A fixed spindle for an upright guide roller that keeps a robot on its row. Datum: the lower face of the collar that holds it; heights count downward.
- Collar: bore 17 mm, 24 mm deep, bolted flat under a block. Two M6 set screws from opposite sides, 12 mm above the datum.
- Two ball bearings with 15 mm bores, stacked from 50 to 68 mm below. Inner rings are 20.4 mm outside.
- A 17 mm washer and an M6 screw hold the bearings on from below.
- Side thrust: 900 N, 63.5 mm below the datum.
- Rain and dust. The spindle must come out for a bearing change.
- Quantity: 1,800 a year.

The thrust bends the spindle most where it enters the collar: 900 N x 63.5 mm = 57 N m, or 119 MPa on the 17 mm diameter. Stainless 303 stands that, needs no coating and turns well, which counts at 1,800 a year.

I start from 20 mm bright bar and leave the middle 50 mm as it comes. It forms the shoulder for the inner rings, just under their 20.4 mm, and a second shoulder against the collar. Only the ends are turned: 14.99 mm for the bearings and 16.99 mm for the collar.

The bearing seat is 0.4 mm shorter than the stack, so the washer clamps the rings and not the spindle. The top stops 0.5 mm below the collar's face, clear of the block.

A groove 8 mm wide and 1 mm below the bore's size takes the set screws. It is 2 mm wider than they are, so it doesn't lock the height by itself: the spindle is pushed up to its shoulder before they are tightened, and their grip holds it there. Burrs they raise can't jam the spindle in its bore.

The part in OpenSCAD (millimetres):

```openscad
// Spindle. Z points up; the brief's datum, the collar's lower face, lies at Z = 76.

$fn = 96;

SPINDLE_D = 20;
COLLAR_SEAT_D = 17;
COLLAR_Z = 76;
COLLAR_H = 24;
CHASSIS_Z = COLLAR_Z + COLLAR_H;
SHAFT_FIT = 14.99;
ROLLER_BEARING = [32, 9, 20.4];
ROLLER_SEAT = [8, 8 + 2 * ROLLER_BEARING[1]];  // two bearings on one shoulder
END_TAP = 16;  // depths of the thread and of its drill, in the lower end
END_DRILL = 20;

GROOVE_D = COLLAR_SEAT_D - 1;
GROOVE_W = 8;
RECESS_Z = COLLAR_H / 2;

SPINDLE_BOTTOM = ROLLER_SEAT[0] + 0.4;
SPINDLE_TOP = CHASSIS_Z - 0.5;
SEAT_FIT = COLLAR_SEAT_D - 0.01;
EDGE = 0.5;  // chamfer at both ends
eps = 0.01;

// Revolves corners [diameter, z] about Z.
module turned(profile) {
    rotate_extrude()
        polygon([for (p = profile) [p[0] / 2, p[1]]]);
}

// A blind tapped hole that runs up from the origin: the thread, and the tap drill beyond it.
module tapped(d, pitch, thread, drilled) {
    core = d - pitch;
    turned([
        [0, -eps],
        [d, -eps],
        [d, thread],
        [core, thread],
        [core, drilled],
        [0, drilled + 0.3 * core]
    ]);
}

module groove() {
    translate([0, 0, COLLAR_Z + RECESS_Z - GROOVE_W / 2])
        rotate_extrude()
            translate([GROOVE_D / 2, 0])
                square([(SPINDLE_D - GROOVE_D) / 2, GROOVE_W]);
}

module spindle() {
    difference() {
        turned([
            [0, SPINDLE_BOTTOM],
            [SHAFT_FIT - 2 * EDGE, SPINDLE_BOTTOM],
            [SHAFT_FIT, SPINDLE_BOTTOM + EDGE],
            [SHAFT_FIT, ROLLER_SEAT[1]],
            [SPINDLE_D, ROLLER_SEAT[1]],
            [SPINDLE_D, COLLAR_Z],
            [SEAT_FIT, COLLAR_Z],
            [SEAT_FIT, SPINDLE_TOP - EDGE],
            [SEAT_FIT - 2 * EDGE, SPINDLE_TOP],
            [0, SPINDLE_TOP]
        ]);
        groove();
        translate([0, 0, SPINDLE_BOTTOM])
            tapped(6, 1, END_TAP, END_DRILL);
    }
}

spindle();
```
